The motor shaft of a robot joint links everything that spins. It is hollow: a Ø32 cable tube passes through and turns on its own.

Positions run from the reducer's end, in mm:
- 0 to 16.5: wave generator, bore 46, fixed.
- 22.5 to 26.5: rubber shaft seal for Ø50, against grease.
- 27 to 34 and 86.5 to 93.5: bearings 50 x 65 x 7, inner rings fixed.
- 41.5 to 76.5: magnet rotor, bore 72, to be bonded.
- 98.5 to 122: brake disc, bore Ø49 with four flats 46 apart; it must slide.
- 122.5 to 127.5: encoder ring, bore 45, with a set screw.
- A second seal's lip runs on the end face at Ø40.

Torque 17 N m peak, brake 8 N m, speed 3,200 rpm. Windings leave Ø88 free. 600 a year.

At 3,200 rpm a Ø50 surface passes the seal at 8.4 m/s, and a soft or rough shaft would soon wear there. That decides the material: 42CrMo4, turned from bar, with the seats ground. Its seal band must be induction hardened outside, to 55 HRC, before it is ground: tempered bar has only about 30, too soft for a seal at this speed.

The diameters step down from the rotor seat toward both ends, so every part goes on from its own side. The front bearing has to cross the seal band, which is as thick as its seat, and would score it if pressed on cold. Warmed to 80 °C above the shaft, its inner ring opens by 0.05 mm and slides over. The rotor seat is Ø71.9, with a Ø74.9 shoulder to stop the magnets in line with the windings. Its 35 mm of bond carries 17 N m at only 0.06 MPa. Ø53.5 collars locate the bearings, whose seats are 0.02 mm oversize; the wave generator's is 0.04 mm over.

Four milled flats, 45.94 mm across, drive the brake disc and let it float. A single key would load the disc at one spot.

The Ø36 bore clears the cable tube by 2 mm all round. It still leaves a 4.5 mm wall at the thinnest seat, under the encoder ring, and a flat end face for the second lip.

The part in CadQuery (millimetres):

```python
"""Rotor shaft 40. Its reducer's end, from which the brief counts, lies at z = 43."""

import cadquery as cq

PRESS = 0.02  # interference of a press fit
WAVE_PRESS = 0.04  # of a wave generator on its shaft, and of a cable tube in its flange
PILOT = 0.06  # play of a pilot, off the shaft
BOND = 0.1  # play of a bonded seat
LEAD = 0.5  # lead-in chamfer
CASE_WALL = 9
DISC_FLOAT = 0.5
MAGNET_T = 5
RIM_LEAD = 0.3

# The joint. z runs from the seam into the housing.
flange_t = 10  # output flange
ring_length = 34  # reducer's output ring
spline_length = 17  # circular spline
front_t = 14  # front flange
bearing_bore = 50
shaft_bore = 36
stack, overhang = 35, 6.5  # stator's stack, overhang of the windings
rotor_bore = 72
brake_length = 26

z_spline = flange_t + ring_length + spline_length
z_front = z_spline + front_t
z_stack = z_front + 3 + overhang
z_top = z_stack + stack
z_rear = z_top + overhang + 3.5
z_case = z_rear + CASE_WALL
z_brake = z_case + brake_length
z_hub = z_case + 3 - DISC_FLOAT
z_ring = z_brake + 1  # motor ring's seat
z_end = z_ring + MAGNET_T
z0, z1 = z_spline - spline_length - 1, z_spline - 1.5  # wave generator

# Radii
bore = shaft_bore / 2
wave = (bearing_bore - 4 + WAVE_PRESS) / 2
d = (bearing_bore + PRESS) / 2
collar = (bearing_bore + 3.5) / 2
rotor = (rotor_bore - BOND) / 2
hub = (bearing_bore - 1 - PILOT) / 2
seat = (bearing_bore - 5 - PILOT) / 2

flats = bearing_bore - 4 - PILOT  # across flats

shaft = (
    cq.Workplane("XZ")
    .polyline([
        (bore, z0 + LEAD), (bore + LEAD, z0),
        (wave - LEAD, z0), (wave, z0 + LEAD),
        (wave, z1),
        (d - LEAD, z1), (d, z1 + LEAD),
        (d, z_front + 2), (collar, z_front + 2),
        (collar, z_stack - 3), (rotor + 1.5, z_stack - 3),
        (rotor + 1.5, z_stack), (rotor, z_stack),
        (rotor, z_top - LEAD), (rotor - LEAD, z_top),
        (collar, z_top), (collar, z_rear),
        (d, z_rear), (d, z_hub - 0.4),
        (hub, z_hub),
        (hub, z_ring - RIM_LEAD), (hub - RIM_LEAD, z_ring),
        (seat, z_ring),
        (seat, z_end - RIM_LEAD), (seat - RIM_LEAD, z_end),
        (bore + LEAD, z_end), (bore, z_end - LEAD),
    ])
    .close()
    .revolve(360, (0, 0, 0), (0, 1, 0))
)

# four flats drive the brake's disc
around_flats = (
    cq.Workplane("XY", origin=(0, 0, z_hub))
    .circle(2 * d)
    .rect(flats, flats)
    .extrude(z_ring - z_hub)
)

result = shaft.cut(around_flats)
```
